- Holds a front derailleur's cage out over the large ring while a mechanic fits it, and is then pulled off by hand.
- Datum: the 3.95 mm pivot pin it rides on; x rearward from the face of the link's front eye, y outboard, z up.
- It travels on the pin in front of the outer link and slides 4 mm rearward to prop it. The rear eye begins at x 10.4.
- Outer link when propped: its flank crosses a line 19° above horizontal, 19.5 mm from the pin, and has 4° of draft. Its front face is at about x 4.
- Spring load on the prop: up to 75 N.
- Body: outer side at y 6; a lug face at x 6.7 can stop the slide.
- Used once, indoors; 60,000 a year, at the lowest cost.

A throwaway aid has to be one cheap moulding, so it is polypropylene, bright blue so that nobody leaves it on. The outer walls have draft along the pin, and the mould needs no slides.

The clip has a 3.9 mm bore that grips the pin lightly. Its mouth is about 3.5 mm wide, so it snaps over the 3.95 mm pin and comes off with an outward pull.

From the clip a strut 3.4 mm square rises outboard at 27°. Its end is cut to the link's flank at 19° of swing, with the same 4° of draft, and so lies flat on it. The link's front edge is rounded, so only about 2 mm of the strut's width bears. 75 N over 3.4 × 2 mm is 11 MPa, which polypropylene carries for the minutes of a fitting.

The strut fills x 0 to 3.4, clear of the link. Slid back 4 mm it stands behind the flank. A grip along the body's side gives the fingers a hold, and its rear end meets the lug after exactly those 4 mm.

The model, in OpenSCAD:

```openscad
// Setup block. Clips on the inner body pin. Slid rearward behind the swung-out outer link, it props the cage over the large ring; it is pulled off after fitting.

$fn = 96;

FLANGE = 0.75;
END_PLAY = 0.06;
THRUST = FLANGE + END_PLAY;
BODY_HALF = 6;
WINDOW = [-9.5, 10.5];
LUG_FRONT = 2;
EYE_W = 4;
FORK_DRAFT = 4;
// the shift that it holds, and the strut that holds it
PROP_ANGLE = 19;
PROP_LEAN = 27;
PROP_L = 19.5;
PROP_T = 3.4;
BLOCK_SLIDE = 4;
CLIP_BORE = 3.9;
CLIP = [[-1.8, 3.2, 0.4], [-2.1, 2.4, 0.3], [-0.6, 1.6], [-0.6, -1.6], [-2.4, -2.6, 0.4], [-1.8, -4.5, 0.7], [0, -3.3, 1], [2.6, -3, 2.5]];
BLOCK_Y = BODY_HALF + 0.2; // it lies along the body's outer side
GRIP_L = 7;
GRIP = [[BLOCK_Y, 3.2], [8.6, 3.2], [8.6, 12.6, 1], [11.6, 12.6, 0.6], [11.6, 15, 0.6], [BLOCK_Y, 15, 1]];
WING_L = 6.2;
WING = [[BLOCK_Y, 2.2, 0.5], [8.2, 2.8, 0.5], [8.2, 8, 0.5], [BLOCK_Y, 8]];
BLOCK_DENT = [[1.8, 7, 0.3], [3.8, 4, 0.8], [8, 3.4], [8, 7.3]]; // [x, z]
UPPER_FACES = [WINDOW[0] + THRUST, WINDOW[1] - THRUST];

function normal(angle) = [-sin(angle), cos(angle)];

// A flat outline through counter-clockwise corners [u, v] or [u, v, radius], moved inward by inset.
function profile(corners, inset = 0) = [
    for (i = [0 : len(corners) - 1])
        let (
            n = len(corners),
            corner = corners[i],
            before = corners[(i + n - 1) % n],
            after = corners[(i + 1) % n],
            p = [corner[0], corner[1]],
            a = p - [before[0], before[1]],
            b = [after[0], after[1]] - p,
            start = atan2(a[1], a[0]),
            turn = atan2(a[0] * b[1] - a[1] * b[0], a * b),
            miter = (normal(start) + normal(start + turn)) / (1 + cos(turn)),
            radius = is_num(corner[2]) ? sign(turn) * corner[2] : 0,
            steps = ceil($fn * abs(turn) / 360)
        )
        each radius == 0
            ? [p + inset * miter]
            : [for (k = [0 : steps])
                p + radius * miter - (radius - inset) * normal(start + turn * k / steps)]
];

// Corners of a leaning feature, as corners of its piece.
function leaning(angle, corners) = [
    for (p = corners)
        [p[0] * cos(angle) - p[1] * sin(angle), p[0] * sin(angle) + p[1] * cos(angle), p[2]]
];

// A profile raised along z, its sides drafted inward.
module drafted(corners, height, taper) {
    base = profile(corners);
    end = profile(corners, height * tan(taper));
    n = len(base);
    polyhedron(
        points = [
            for (p = base) [p[0], p[1], 0],
            for (p = end) [p[0], p[1], height]
        ],
        faces = [
            [for (i = [0 : n - 1]) i],
            [for (i = [0 : n - 1]) 2 * n - 1 - i],
            for (i = [0 : n - 1]) [i, i + n, (i + 1) % n + n],
            for (i = [0 : n - 1]) [i, (i + 1) % n + n, (i + 1) % n]
        ],
        convexity = 6
    );
}

// A drafted (y, z) profile that runs from x = 0 to x = depth.
module sideways(corners, depth) {
    mirror([depth < 0 ? 1 : 0, 0, 0])
        rotate([90, 0, 90])
            drafted(corners, abs(depth), 1);
}

half = PROP_T / 2;
strut = leaning(PROP_LEAN, [[3, -half, 1], [PROP_L + 1, -half], [PROP_L + 1, half], [3.6, half, 3]]);

module prop() {
    difference() {
        sideways(concat(CLIP, strut), PROP_T);

        // its nose lies flat on the link's flank
        rotate([PROP_ANGLE, 0, 0])
            translate([0, PROP_L, 0])
                rotate([0, 0, -FORK_DRAFT])
                    translate([-10, 0, -10])
                        cube([20, 5, 20]);
    }
}

module dent() {
    translate([0, BLOCK_Y, 0])
        mirror([0, 1, 0])
            rotate([90, 0, 0])
                drafted(BLOCK_DENT, 0.5, 20);
}

module bore() {
    rotate([0, 90, 0])
        cylinder(d = CLIP_BORE, h = 4 * PROP_T, center = true);
}

difference() {
    union() {
        prop();
        for (depth = [LUG_FRONT - BLOCK_SLIDE - UPPER_FACES[0] - EYE_W, -GRIP_L])
            sideways(GRIP, depth);
        sideways(WING, WING_L);
    }
    dent();
    bore();
}
```
